Twelve very tight screws hold each of the two big joints of a massage robot's arm to its link, and the link is soft cast aluminium (A356). Design what goes under the screw heads; 400 a year.

The seat in the casting is a machined flat, 66 mm in diameter, round a 44 mm bore through which cables pass. The M4 screws stand on a 57 mm circle, evenly spaced, in 4.5 mm holes. Their heads are 7 mm across, and each pulls 7.5 kN.

That clamping force must last for years, since friction alone carries the 224 N m that pass through the joint when its brake drops. A driver comes in straight from above. The place is dry and closed by a cover.

Straight on the casting, a head bears on a ring of 7 mm less the 4.5 mm hole, 22.6 mm². At 7.5 kN that is 332 MPa. A356 would creep away under it, and the friction with it.

One steel ring under all twelve heads spreads the load over the whole seat. Less the holes it covers 1,658 mm², or 138 mm² a screw, and the pressure drops to 54 MPa. C45 bears the heads themselves.

The spreading needs thickness, so I take 4 mm. Separate washers could be no wider than 9 mm before they met the seat's edge, and they are twelve loose pieces to drop into an arm.

The outside is 65.5 mm, which drops into the 66 mm seat, and the bore is 44, level with the casting's, so the cables meet no step inward. It is laser-cut from sheet, drilled, and blackened.

CAD program (build123d, mm):

```python
"""Size 25 clamp ring."""

from types import SimpleNamespace as Sizes
from build123d import *

PITCH = {2: 0.4, 3: 0.5, 4: 0.7, 5: 0.8, 6: 1, 8: 1.25, 10: 1.5}
TAP_DRILL = {3: 2.5, 4: 3.3, 5: 4.2, 6: 5, 8: 6.8, 10: 8.5}
CLEAR = {3: 3.4, 4: 4.5, 5: 5.5, 6: 6.6, 8: 9, 10: 11}
SCREW_HEAD = {2: (3.8, 1.5), 3: (5.5, 2.5), 4: (7, 3), 5: (8.5, 4), 6: (10, 5), 8: (13, 6), 10: (16, 8)}  # ISO 4762: diameter and key
SEAM = 1
HOUSING_FLANGE = 4
HOUSING_WALL = 2
REAR_WALL = 12
OUTPUT_FLANGE = 5
BRAKE_LENGTH = 13
BRAKE_HUB = 6
ENCODER_RING = 6.5
ENCODER_POST = 15
DRIVE_POST = 8
BOARD = 1.6
HUB = Sizes(r=29, pcd=51, pilot_length=3, sunk=4, way=30, lean=12, leaning=(0, 45, 135, 180, 225, 315), seat=12.5, spot=9, dowel=270)
CLAMP_RING = 4
LARGE = Sizes(name="large", length=79, bearing=(35, 47, 7), inner=(20, 27, 4), tube_bore=16, shaft_bore=24, brake_d=70, post_r=31, lead_r=29, lead_hole=5, board_d=76, socket_r=29, motor_r=32, plug="trunk",
              pole=1.5, pole_ring=34, code_r=20.5)


def joint_size(size, rear, **given):
    j = Sizes(size=size, rear=rear, **given)
    j.rotor_z = j.in_z - 2.5
    j.stack_z = j.rotor_z - 1 - j.stack
    j.wall_z = j.out_z - rear.length
    j.back_z = j.wall_z - REAR_WALL
    j.brake_z = j.back_z - BRAKE_LENGTH
    j.ring_z = j.brake_z - BRAKE_HUB - ENCODER_RING
    j.tail_z = j.ring_z + 3
    j.encoder_z = j.brake_z - ENCODER_POST - BOARD
    j.drive_z = j.encoder_z - DRIVE_POST - BOARD
    j.link_z = j.out_z + OUTPUT_FLANGE
    j.seat_d, j.recess_d = j.body_d + 2 * HOUSING_WALL, j.flange_d + 8
    j.recess = j.link_z + HOUSING_FLANGE - SEAM
    j.spot_d = j.out_pcd + SCREW_HEAD[j.out_m][0] + 2
    j.hub = j.pilot > j.out_pcd
    j.pilot_z = j.link_z + (HUB.pilot_length if j.hub else 4)
    j.dowel = Rot(0, 0, HUB.dowel) * Pos(HUB.pcd / 2, 0) if j.hub else Pos(j.out_pcd / 2, 0)
    return j


S25 = joint_size(25, LARGE, flange_d=115, flange_t=9, pcd=102, n=12, m=4, body_d=90, depth=27.5, out_z=21, bore=29, shaft_d=35, out_d=76, out_pcd=57, out_n=12, out_m=4,
                 in_d=42, in_z=-33.5, pilot=44, stator_d=85, stack=13, winding=5.5, gap_d=63, rotor_bore=51, rim=2.2, collar_d=54)


def circle_of(radius, count, z=0, start=0):
    return [Rot(0, 0, start + 360 * k / count) * Pos(radius, 0, z) for k in range(count)]


def holes(kind, d, depth, places):
    """Holes that run down from their places. Kinds: drill and tap (both through), ream (through), blind tap, flat (a counterbore)."""
    return Sizes(kind=kind, d=d, depth=depth, places=places)


def cut_holes(groups):
    cutters = []
    for h in groups:
        cutter = Solid.make_cylinder(h.d / 2, h.depth, -Plane.XY)
        if h.kind == "blind tap":
            cutter = cutter.fuse(Solid.make_cylinder(TAP_DRILL[h.d] / 2, h.depth + 3 * PITCH[h.d], -Plane.XY))
        cutters += [place * cutter for place in h.places]
    add(cutters, mode=Mode.SUBTRACT)


def output_circle(j, z):
    return circle_of(j.out_pcd / 2, j.out_n, z, 180 / j.out_n)


def clamp_ring_holes(j):
    return [holes("drill", CLEAR[j.out_m], CLAMP_RING, output_circle(j, CLAMP_RING))]


j = S25

with BuildPart() as ring:
    with BuildSketch():
        Circle(j.spot_d / 2 - 0.25)
        Circle(j.pilot / 2, mode=Mode.SUBTRACT)
    extrude(amount=CLAMP_RING)
    cut_holes(clamp_ring_holes(j))

result = ring.part
```
